A blown fuse link pushes out a signal pin, which must not go back in. This part lets the pin out and then locks it. Heights are measured forward from the washer it stands on.

- It sits in a brass tube of 13 mm bore, which narrows at 45° from 73.2 mm up.
- The washer is 12.6 mm across. An 8 mm coil spring stands on it, on the axis.
- The pin is 10 mm across and widens at 45° to an 11.4 mm skirt with a 0.7 mm wall. The skirt's rear edge waits at 32.2 mm and stops at 67.2 mm.
- Hold the pin within 1 mm of full travel against an 80 N push, of which the spring bears 33 N.
- Catch and pin seal together may take 12 N from the pin's drive.
- It works once, after years at up to 150 °C.
- Quantity: 30,000 a year.

Four tines do the locking: the skirt presses them aside, and they spring in behind it. They are part of a sleeve in 0.3 mm stainless spring strip, blanked as a comb and folded. The sleeve has eight flats, so each 2.8 mm tine bends about a straight root. At 11.7 mm across the flats it clears the skirt by 0.15 mm a side.

The tines are 8 mm long and lean in 4.5°. Their tips stand 0.2 mm off the waiting pin, so they are unstressed through the years of heat. The skirt moves each tip 0.48 mm, for 3 × 190,000 × 0.3 × 0.48/(2 × 8²) = 640 MPa.

The tips end 0.8 mm behind the stopped skirt, which gives them room to snap in. Each then bears (80 - 33)/4 = 12 N. With its 1 mm foot, a free-tipped tine buckles near π² × 190,000 × 0.0063/(4 × 9²) = 36 N.

Posts between the tines reach within 0.3 mm of the tube's narrowing, so the skirt cannot drag the catch forward.

The model, in CadQuery:

```python
"""Striker catch. A split liner that stands on the washer. The skirt presses its tines aside, and they spring in behind it."""

from math import cos, radians, sin, tan
import cadquery as cq

CONTACT_L = 33
BODY_L = 442
CAP_T = 1
NOSE_R = 5
NOSE_ANGLE = 70
STROKE = 35
PIN_L = 48
PIN_T = 0.7
PIN_SUNK = 0.5
HOUSING_D = 14
HOUSING_T = 0.5
HOUSING_SUNK = 1.1
GLAND_L = 3.4
STOP_DEPTH = 1.4
CATCH_BORE, CATCH_T, CATCH_FLAT, CATCH_SEAM, CATCH_PLAY = 11.7, 0.3, 3, 0.3, 0.1
TINES, TINE_L, TINE_W, TINE_ANGLE, TINE_BEND_R, TINE_FOOT, LATCH_PLAY = 4, 8, 2.8, 4.5, 2, 1, 0.8
SPRING_L = 72
SEAT_L = 7.5
MITRE = tan(radians(45 / 2))  # a 45 degree bend lies this far on, per thickness, on a wall's other face
NOSE_L = NOSE_R * sin(radians(NOSE_ANGLE))
LID_AT = BODY_L / 2 + CONTACT_L - NOSE_L + NOSE_R - CAP_T
HOUSING_AT, PIN_AT = LID_AT - HOUSING_SUNK, LID_AT - PIN_SUNK
STOP_AT = HOUSING_AT - GLAND_L - 2 * STOP_DEPTH - MITRE * HOUSING_T
SEAT_AT = PIN_AT - PIN_T - SEAT_L
SPRING_AT = SEAT_AT - SPRING_L
HOUSING_R = HOUSING_D / 2
CATCH_L, TINE_TIP = STOP_AT - CATCH_PLAY - SPRING_AT, PIN_AT + STROKE - PIN_L - LATCH_PLAY - SPRING_AT
CATCH_BEND_R = (CATCH_BORE - CATCH_FLAT / MITRE) / 2

r, root = CATCH_BORE / 2, TINE_TIP - TINE_L
lean = radians(TINE_ANGLE)
setback = (TINE_BEND_R + CATCH_T / 2) * tan(lean / 2)  # from the bend's corner to its arc, mid-wall
outer_bend_r = TINE_BEND_R + CATCH_T
tine = (
    cq.Workplane("XZ")
    .moveTo(r, root - TINE_FOOT)
    .lineTo(r, root - setback)
    .tangentArcPoint((-TINE_BEND_R * (1 - cos(lean)), TINE_BEND_R * sin(lean)), relative=True)
    .polarLine(TINE_L - setback, 90 + TINE_ANGLE)
    .polarLine(CATCH_T, TINE_ANGLE)
    .polarLine(TINE_L - setback, TINE_ANGLE - 90)
    .tangentArcPoint((outer_bend_r * (1 - cos(lean)), -outer_bend_r * sin(lean)), relative=True)
    .lineTo(r + CATCH_T, root - TINE_FOOT)
    .close()
    .extrude(TINE_W / 2, both=True)
)

# the bends' centres, an octagon with a flat towards each tine
a, b = r - CATCH_BEND_R, CATCH_FLAT / 2
bends = [(a, -b), (a, b), (b, a), (-b, a), (-a, b), (-a, -b), (-b, -a), (b, -a)]
bore = cq.Workplane("XY").polyline(bends).close().offset2D(CATCH_BEND_R).extrude(CATCH_L)
seam = (
    cq.Workplane("XY")
    .polarArray(r, 180 / TINES, 360, 1)
    .rect(r, CATCH_SEAM)
    .extrude(CATCH_L)
)
catch = (
    cq.Workplane("XY")
    .polyline(bends)
    .close()
    .offset2D(CATCH_BEND_R + CATCH_T)
    .extrude(CATCH_L)
    .cut(bore)
    .cut(seam)
)

# four posts run on between the tines
posts = (
    cq.Workplane("XY", origin=(0, 0, root - TINE_FOOT))
    .polarArray(r, 180 / TINES, 360, TINES)
    .rect(r, TINE_W)
    .extrude(CATCH_L)
)
gaps = cq.Workplane("XY", origin=(0, 0, root - TINE_FOOT)).circle(HOUSING_R).extrude(CATCH_L).cut(posts)
catch = catch.cut(gaps)
for i in range(TINES):
    catch = catch.union(tine.rotate((0, 0, 0), (0, 0, 1), i * 360 / TINES))

result = catch
```
